After winding, each slot of a servo motor's stator holds two coils side by side with an open lane between them. Something must shut the slot toward the rotor and keep the coils apart.

- Axes: x from the motor's axis out through the slot's middle, y across.
- The lined mouth is 2.3 wide. Behind it the lining's face lies at x = 24.3 and the coils' faces at x = 25.45, both taken at y = ±2.
- The coils' near corners lie at (25.68, ±1.15). The lane between them is 2.3 wide and the coils end at x = 33.4; the lining's floor is at 33.8.
- The stack is 44.8 long. End insulators overhang from 2.9 beyond each end; in front of the coils they leave a gap 4.0 wide, centred on the slot.
- It goes in endwise, past finished coils.
- 220 V between coils; about 126 °C; varnished afterwards.
- 240,000 pieces a year.

One T section does both jobs. The head, 3.6 wide, lies behind the 2.3 mouth and overlaps it by 0.65 on each side, so it cannot fall toward the rotor. Its faces follow the slopes of lining and coils with 0.03 of play, which leaves it about 1.15 thick at its edges.

The web is 1 thick in a lane of 2.3, so 0.65 stays free on each side when the wedge slides past the wires. It reaches to x = 33.5, just beyond the coils, and parts them over their full depth.

The length of 50.4 covers the stack and 2.8 at each end, just short of the insulators' overhang.

Glass-filled, flame-retardant nylon is stiff enough to be pushed in endwise and stands the heat. The wedge is injection-moulded lying flat, with the parting line in the middle of the web. Varnish locks it in place.

CAD program (FreeCAD, mm):

```python
"""Slot wedge."""

import FreeCAD as App
import Part
from FreeCAD import Vector
from math import cos, radians, sqrt

STATOR_SHEET, STATOR_COUNT = 0.35, 128  # thin, since the stator's flux turns at 250 Hz
STATOR_L = STATOR_SHEET * STATOR_COUNT
SLOTS = 12
TOOTH_W = 6
TOOTH_NECK = 24.4
YOKE_R = 32.9
TIP_R = 24
FILM = 0.25
LINER_LAP, LINER_TIP = 2.8, 23.1  # the liners stand out of the stack and line the slot's mouth: from wire to iron is 3.0 at the ends and 2.8 at the mouth
LANE = 2.3  # stays free between two coils and through the lined mouth, for a winding needle 1.8 wide
SLOT_MOUTH = LANE + 2 * FILM
WINDOW_R = (25.1, 32.6)
WEDGE_W, WEDGE_WEB, WEDGE_PLAY = 3.6, 1, 0.03


def beside_slot(u, v):
    """A point of the tooth below the slot that lies on +x, given along that tooth and across it."""
    p = App.Rotation(Vector(0, 0, 1), -180 / SLOTS).multVec(Vector(u, v, 0))
    return p.x, p.y


def slot_corners(start):
    """The corners of that slot, from one side of its mouth at x = start round to the other."""
    side = [(start, -SLOT_MOUTH / 2), (sqrt(TIP_R**2 - SLOT_MOUTH**2 / 4), -SLOT_MOUTH / 2), beside_slot(TOOTH_NECK, TOOTH_W / 2), beside_slot(YOKE_R, TOOTH_W / 2)]
    return [*side, (YOKE_R / cos(radians(180 / SLOTS)), 0), *[(x, -y) for x, y in side[::-1]]]


on_line = lambda a, b, y: a[0] + (b[0] - a[0]) * (y - a[1]) / (b[1] - a[1])
tip, neck = slot_corners(LINER_TIP)[1:3]
coil = beside_slot(WINDOW_R[0], 0), beside_slot(WINDOW_R[0], TOOTH_W)
head, web, gap = -WEDGE_W / 2, -WEDGE_WEB / 2, FILM + WEDGE_PLAY
side = [(on_line(tip, neck, web) + gap, web), (on_line(tip, neck, head) + gap, head), *[(on_line(*coil, y) - WEDGE_PLAY, y) for y in (head, web)], (YOKE_R + 0.6, web)]
points = [Vector(x, y, 0) for x, y in [*side, *[(x, -y) for x, y in side[::-1]]]]
wedge = Part.Face(Part.makePolygon([*points, points[0]])).extrude(Vector(0, 0, STATOR_L + 2 * LINER_LAP))

result = wedge
Part.show(result)
```
